Design the pin by which steam locks a pressure cooker's lid. It slides radially through the lid's upright wall into the lid handle. Distances are outward from the wall's outer face.

- Wall: 2.5 mm sheet, 14.3 mm hole. The pin enters from outside.
- Washer: silicone, 18 mm across, 1.5 mm thick (1.35 mm squeezed), 11.4 mm bore. It is snapped on from inside and seals on the wall after 4.5 mm of travel.
- Handle: starts at 6.5 mm; from 4.5 mm above the pin's axis its face leans back, 60° from upright. A return spring, 5.5 mm inside, ends at 21.2 mm; beyond it is a 5.3 mm guide hole.
- Tongue: from 28 to 32 mm. With the lid not home it blocks the pin, which must then leave about 12 mm² open to bleed steam, turned away from the hand. With the lid home it stands aside; the pin must enter 3 mm or more beside it and bear 140 N sideways.

The spring gives 0.37 N at full travel, and the pin must return above 2 kPa. A fingertip must be able to free it. 100,000 a year.

Round steps from a slim rod to a wide piston suit cold forming at this number. Piston and collar hold about 1,700 mm³, which is 87 mm of 5 mm wire, or 17 diameters, and far too much to head up. So the blank starts as 10 mm wire: the rod is extruded down to 5 mm, and the other 22 mm, about two diameters, is headed. The pin is aluminium 5052-H32; its piston is then turned and grooved, and the whole is anodised black.

The 14 mm piston passes the hole with 0.3 mm of play. Steam holds it out until 0.37 N / 154 mm² = 2.4 kPa. A 12 mm groove takes the washer, placed so that it meets the wall after 4.5 mm.

Behind the piston the neck is 13.75 mm across. While the tongue blocks the pin, this neck lies in the wall and leaves 12 mm² open. A 16 mm collar outside turns that steam sideways, stops the pin at rest, and lies open to a fingertip: its top 3.5 mm stands above the handle's upright face, where the finger gets behind it. It is 1.2 mm thick, so at full travel it still clears the handle by 0.8 mm.

The 5 mm rod ends at 27.2 mm, 0.8 mm short of the tongue, and so enters 3.7 mm beside it. With 140 N at its very tip it bends at about 50 MPa.

The model, in OpenSCAD:

```openscad
// Lock pin. z from the dome's wall, outward. Its collar turns the steam aside, and lies open to a fingertip if the pin should stick.

$fn = 96;

DOME_R = 106.5;
SKIRT_R = 122.5;
LID_T = 2.5;
LOCK_X = DOME_R - SKIRT_R;
LOCK_STROKE = 4.5;
LOCK_GAP = 0.8;
LOCK_D = 14;
LOCK_NECK = 13.75;  // the neck leaves 12 mm2 open
LOCK_NECK_L = 3.8;
LOCK_GROOVE = 12;
LOCK_COLLAR = 16;
LOCK_RIM = 1.2;
LOCK_ROD = 5;
LOCK_SEAL_T = 1.5;
LOCK_SEAL_SQUEEZED = 1.35;
TONGUE_X = 12;
LOCK_SEAT = -LID_T - LOCK_STROKE - LOCK_SEAL_SQUEEZED;
LOCK_TIP = TONGUE_X - LOCK_GAP - LOCK_X;
EDGE = 0.5;

// A solid of revolution about z from (r, z) corners.
module turned(outline) {
    rotate_extrude() polygon(outline);
}

r = LOCK_D / 2;
neck = LOCK_NECK / 2;
groove = LOCK_GROOVE / 2;
rod = LOCK_ROD / 2;
head = LOCK_SEAT - LOCK_RIM;

turned([
    [0, head],
    [r - EDGE, head],
    [r, head + EDGE],
    [r, LOCK_SEAT],
    [groove, LOCK_SEAT],
    [groove, LOCK_SEAT + LOCK_SEAL_T],
    [r, LOCK_SEAT + LOCK_SEAL_T],
    [neck, -LOCK_NECK_L],
    [neck, 0],
    [LOCK_COLLAR / 2, 0],
    [LOCK_COLLAR / 2, LOCK_RIM],
    [rod, LOCK_RIM],
    [rod, LOCK_TIP - 0.3],
    [rod - 0.3, LOCK_TIP],
    [0, LOCK_TIP]
]);
```
